If an electrolytic capacitor is reversed or worn out, gas builds up inside. This plug must stay tight in normal life and open once, for good, between 4 and 8 bar; above that the can itself is at risk. Once open, the way out should be at least 5 mm².

It sits in a rigid phenolic cover, in a 5 mm hole that is 2.5 mm long. Taking the inner end of the hole as datum, a well of 8 mm diameter leads up to it from inside, and the hole's inner mouth is coned to 6 mm. At the outer end, 2.5 mm from the datum, the hole opens into a dish, 7 mm across at its floor and 1.8 mm deep. Nothing may stand out of the dish. The plug is fitted from the inside, before the can is closed, and no adhesive may be used. It meets glycol vapour, at -25 to +85 °C.

A plug that blows out depends on friction, which scatters widely. I let the plug itself burst instead: a hollow silicone button, closed outside by a crown 1 mm thick. Gas enters the 3.5 mm bore, and crown and wall balloon until they tear. I estimate 5.4 bar, but hardness and thickness could spread that over nearly the whole window, so it must be proved on samples.

The 7.6 mm flange is on the gas side, so pressure seats it harder. The stem is 5.4 mm in a 5 mm hole and seals all round. Squeezed in, its bore is still about 3 mm, or 7 mm² of passage.

The head is 5.8 mm, rounded so that it pushes through on a blunt pin in the bore and then snaps out behind the hole. The neck is 2.3 mm for a 2.5 mm hole, which keeps the flange pressed on by 0.2 mm. The head ends 0.6 mm below the dish's rim.

The model, in OpenSCAD:

```openscad
// Vent plug. A short hollow button, pushed in on a blunt pin; its crown balloons and bursts at 4 to 8 bar.

$fn = 96;

VENT_D = 5.8;
VENT_LAND = 2.5;
VENT_STEM = 5.4;
VENT_BORE = 3.5;  // the bore stays 3 wide when fitted
VENT_HEAD = 1.2;
VENT_CROWN = 1;
VENT_FLANGE_D = 7.6;
VENT_FLANGE_T = 1.2;
VENT_SQUEEZE = 0.2;

neck = VENT_LAND - VENT_SQUEEZE;
top = neck + VENT_HEAD;
round_r = (VENT_D - VENT_BORE) / 2;

module plug() {
    rotate_extrude()
        polygon([
            // flange
            [VENT_BORE / 2, -VENT_FLANGE_T],
            [VENT_FLANGE_D / 2, -VENT_FLANGE_T],
            [VENT_FLANGE_D / 2, 0],
            // stem
            [VENT_STEM / 2, 0],
            [VENT_STEM / 2, neck],
            // head, with its rounded shoulder
            [VENT_D / 2, neck],
            for (i = [0 : $fn / 4])
                let (a = i * 360 / $fn)
                    [VENT_D / 2 - round_r + round_r * cos(a), top - round_r + round_r * sin(a)],
            // crown, closing the bore
            [0, top],
            [0, top - VENT_CROWN],
            [VENT_BORE / 2, top - VENT_CROWN]
        ]);
}

plug();
```
